A blind motor's gearbox has two lightly loaded planetary stages, with three planet wheels in each. It should run quietly in a living room.

What the wheel meets, at module 0.4 and 20 degrees:

- a sun of 9 teeth, profile shift 0.45, tip diameter 4.66 mm, root 2.76 mm;
- a fixed ring of 42 teeth, shift 0.12, 16.24 mm across its tips and 18.04 mm across its roots;
- a steel pin of 2.38 mm diameter, 5.2 mm from the gearbox's axis;
- flat faces at both ends, at least 5.2 mm apart.

At worst the carrier takes 0.36 Nm, which puts 23 N on each pin. The fastest wheel turns on its pin at about 2,400 rpm, in PAO grease. Sun and ring are slid in endways at assembly, without sight of the teeth. 240,000 wheels a year.

Quiet running on greased steel pins points to acetal, and this number to moulding. The centre distance settles the teeth: 0.4 × (42 − 16) / 2 = 5.2 mm, so 16 teeth with the ring's own shift of 0.12 mesh at the standard distance.

The tip diameter is 7.44 mm and the root 5.5 mm, which leaves about 0.1 mm at the bottoms of the sun's and ring's gaps. Each tooth is thinned by 0.04 mm for backlash.

The 23 N on the pin splits between sun and ring, about 11.5 N a tooth. Over the 4.2 mm of full face between the coned ends, with a form factor of 0.3, that is 11.5 / (4.2 × 0.4 × 0.3) = 23 MPa, which acetal carries.

The wheel is 5 mm wide, with at least 0.1 mm of play at each end. Its 2.5 mm bore runs 0.12 mm free on the pin and leaves 1.5 mm of wall under the teeth. Both ends of the teeth are coned, so they find their mesh whichever way round the wheel is fitted.

CAD program (FreeCAD, mm):

```python
"""Acetal planet."""

import FreeCAD as App
import Part
from FreeCAD import Vector
from math import acos, cos, degrees, pi, radians, sin, tan

MODULE, PRESSURE_ANGLE, BACKLASH = 0.4, 20, 0.04
PLANET_TEETH = 16
PLANET = dict(teeth=PLANET_TEETH, shift=0.12, tip=3.72, root=2.75, thin=BACKLASH, phase=0.5)
TOOTH_LEAD = (0.7, 0.4)  # the teeth's ends are coned by so much in radius and length
PLANET_BORE = 2.5
LIGHT_FACE = 5


def polar(r, angle):
    return Vector(r * cos(radians(angle)), r * sin(radians(angle)), 0)


def gear(teeth, shift, tip, root, thin, phase):
    """An involute wheel; tip and root are radii, thin is taken off each tooth, phase is in pitches."""
    pitch_r, alpha = MODULE * teeth / 2, radians(PRESSURE_ANGLE)
    base_r = pitch_r * cos(alpha)

    def half_tooth(r):
        roll = acos(min(base_r / r, 1))
        return degrees((MODULE * (pi / 2 + 2 * shift * tan(alpha)) - thin) / (2 * pitch_r) + tan(alpha) - alpha - tan(roll) + roll)

    low = max(root, base_r)
    radii, step = (low, 0.6 * low + 0.4 * tip, tip), 360 / teeth
    foot = step / 2 - (step / 2 - half_tooth(low)) * low / root  # under the base circle, the gaps keep their width
    edges = []
    for k in range(teeth):
        middle = (k + phase) * step
        right, left = ([polar(r, middle + side * half_tooth(r)) for r in radii] for side in (-1, 1))
        if root < low:
            edges.append(Part.LineSegment(polar(root, middle - foot), right[0]).toShape())
        edges.append(Part.Arc(*right).toShape())
        edges.append(Part.Arc(right[-1], polar(tip, middle), left[-1]).toShape())
        edges.append(Part.Arc(*reversed(left)).toShape())
        if root < low:
            edges.append(Part.LineSegment(left[0], polar(root, middle + foot)).toShape())
        edges.append(Part.Arc(*(polar(root, middle + a) for a in (foot, step / 2, step - foot))).toShape())
    return Part.Face(Part.Wire(edges))


def make_teeth(wheel, height):
    """Teeth from z = 0 to height, coned at both ends so that they find their way into mesh."""
    (cut, run), r = TOOTH_LEAD, wheel["tip"]
    teeth = gear(**wheel).extrude(Vector(0, 0, height))
    for z, inward in [(height, -1), (0, 1)]:
        cone = Part.makeCone(r - cut, r - cut + height * cut / run, height, Vector(0, 0, z), Vector(0, 0, inward))
        teeth = teeth.common(cone)
    return teeth


face = LIGHT_FACE
r = PLANET_BORE / 2

planet = make_teeth(PLANET, face).cut(Part.makeCylinder(r, face))
bore_rims = [e for e in planet.Edges if isinstance(e.Curve, Part.Circle) and abs(e.Curve.Radius - r) < 1e-6]
planet = planet.makeChamfer(0.3, bore_rims)

result = planet
Part.show(result)
```
